This winding supplies one phase of the load: 120 V at 125 A, 60 Hz, from a core that gives 5 V a turn. A fault draws 8.1 kA for up to 0.1 s.

It goes on a rectangular tube, 158 mm deep, 93 wide and 228 high. Leave 8 at each end of the tube for edge insulation. A copper bar 3 thick, which brings out the start, lies upright on the tube's front face. A second bar will be joined to the front of the last turn. Both run the winding's full height.

Insulation, an earthed screen and the 600 V winding are wound over it. They leave at most 21.5 of build on each side. Its heat has to leave through those layers and solid resin, so keep the loss low: 30 W or so when cold. Varnish, then epoxy, closes it in. We make 900 a year.

At 5 V a turn, 120 V takes 24 turns. Copper foil 210 x 0.7 is wound with insulating film, one turn to a layer. Neighbouring turns then differ by only 5 V, so thin film is enough: the build is 19.5, of which copper is 24 x 0.7 = 16.8.

The section is 147 mm², and 125/147 = 0.85 A/mm². With about 13.4 m of foil the resistance is 0.0175 x 13.4/147 = 1.6 mΩ, and the cold loss 125² x 0.0016 = 25 W. A fault at 55 A/mm² warms it by only about 2 K in 0.1 s.

The winding is 212 high, which leaves the 8 margins. Such wide foil lets the current spread over the full height, which keeps the endwise force of a fault small.

The bore is 161 x 93. The extra 3 in depth makes room for the start bar at the front. Outside, the winding measures 200 x 132.

The part in build123d (millimetres):

```python
"""Secondary winding."""

from build123d import *

LEG_W = 85
STACK = 150
WINDOW_H = 240
PAD_T, END_MARGIN = 6, 8
TUBE_H = WINDOW_H - 2 * PAD_T
WINDING_H = TUBE_H - 2 * END_MARGIN
WEDGE_T = 2
FORMER_T, FORMER_R = 2, 4
SECONDARY_T = 19.5
BAR_T = 3
SECONDARY_AT = WEDGE_T + FORMER_T


def coil_outline(out, bulge):
    """A turn at the distance out from the leg, which stands off by bulge over the leads at the front."""
    with BuildSketch() as outline:
        with Locations((bulge / 2, 0)):
            RectangleRounded(STACK + 2 * out + bulge, LEG_W + 2 * out, FORMER_R + out - WEDGE_T)
    return outline.sketch


start = SECONDARY_AT
build = SECONDARY_T
bulge = BAR_T
height = WINDING_H

with BuildPart() as layer:
    with BuildSketch():
        add(coil_outline(start + build, bulge))
        add(coil_outline(start, bulge), mode=Mode.SUBTRACT)
    extrude(amount=height / 2, both=True)

result = layer.part
```
